Please design the arm that carries one motor of a survey quadcopter; 400 a year.

All distances run outward from the aircraft's centre.
- Root: it lies between two plates 20 mm apart, which reach out to 128 mm. Vertical M3 bolts at 92 and 122 mm pass through 6 mm sleeves. An 8 mm heat post passes vertically at 112 mm. A 17.6 mm square block, 52 mm long, is bonded inside from the root end at 80 mm.
- Tip: a motor mount with a channel 20.2 mm wide, closed at 337.5 mm, goes over it. Cross bolts at 316.5 and 328 mm, also in 6 mm sleeves.
- Three motor leads run inside and come out on top at 283 mm, through an 18 × 10 mm oval grommet made for a 1 mm wall.

The motor unit, 0.13 kg at 325 mm, lifts up to 13 N; a landing brakes it at 480 m/s². Its two-bladed rotor turns at 67 Hz in hover. Rain gets in.

Plates and mount fix the outside at 20 mm square, and the grommet fixes the wall at 1 mm. That leaves 18 mm inside, which gives the block 0.2 mm a side for adhesive.

I take phenolic tube, sawn to 254 mm, then milled and drilled. A landing is the worst load: 0.13 × 480 = 62 N at the motor. At the outer root bolt that gives nearly 40 MPa across the holes, of about 70 in tension. The arm's first mode is near 47 Hz, below the rotor's 67 Hz. Carbon would cost more and put it near 143 Hz, close to the 133 Hz of a two-bladed propeller.

The sleeve holes are 6.1 mm, vertical at the root and crosswise at the tip; the post has 8.4 mm. The lead slot is cut in the top wall only, where the moment has fallen to a quarter. A 2.4 mm hole in the underside, at 222 mm, lets water out.

The part in CadQuery (millimetres):

```python
"""Arm. x = 0 at the root end, on the tube's axis."""

import cadquery as cq

M2_CLEAR = 2.4
TUBE = 20
TUBE_WALL = 1
TUBE_CORNER = 1.5
ROOT_R, TIP_R = 80, 334  # the tube's ends
ROOT_BOLTS = (92, 122)
TIP_BOLTS = (316.5, 328)
SLEEVE_HOLE = 6.1
SLOT_R, SLOT_L, SLOT_W = 283, 18, 10  # where the motor leads come out
DRAIN_R = 222
LEG_R = 112
POST_HOLE = 8.4


def bar(width, corner):
    return (
        cq.Workplane("XY")
        .box(TIP_R - ROOT_R, width, width, centered=(False, True, True))
        .edges("|X")
        .fillet(corner)
    )


tube = bar(TUBE, TUBE_CORNER).cut(bar(TUBE - 2 * TUBE_WALL, TUBE_CORNER - TUBE_WALL))

root_bolts = (
    cq.Workplane("XY")
    .pushPoints([(r - ROOT_R, 0) for r in ROOT_BOLTS])
    .circle(SLEEVE_HOLE / 2)
    .extrude(TUBE, both=True)
)
tip_bolts = (
    cq.Workplane("XZ")
    .pushPoints([(r - ROOT_R, 0) for r in TIP_BOLTS])
    .circle(SLEEVE_HOLE / 2)
    .extrude(TUBE, both=True)
)
post = cq.Workplane("XY").center(LEG_R - ROOT_R, 0).circle(POST_HOLE / 2).extrude(TUBE, both=True)
drain = cq.Workplane("XY").center(DRAIN_R - ROOT_R, 0).circle(M2_CLEAR / 2).extrude(-TUBE)
slot = cq.Workplane("XY").center(SLOT_R - ROOT_R, 0).slot2D(SLOT_L, SLOT_W).extrude(TUBE)

result = tube.cut(root_bolts).cut(tip_bolts).cut(post).cut(drain).cut(slot)
```
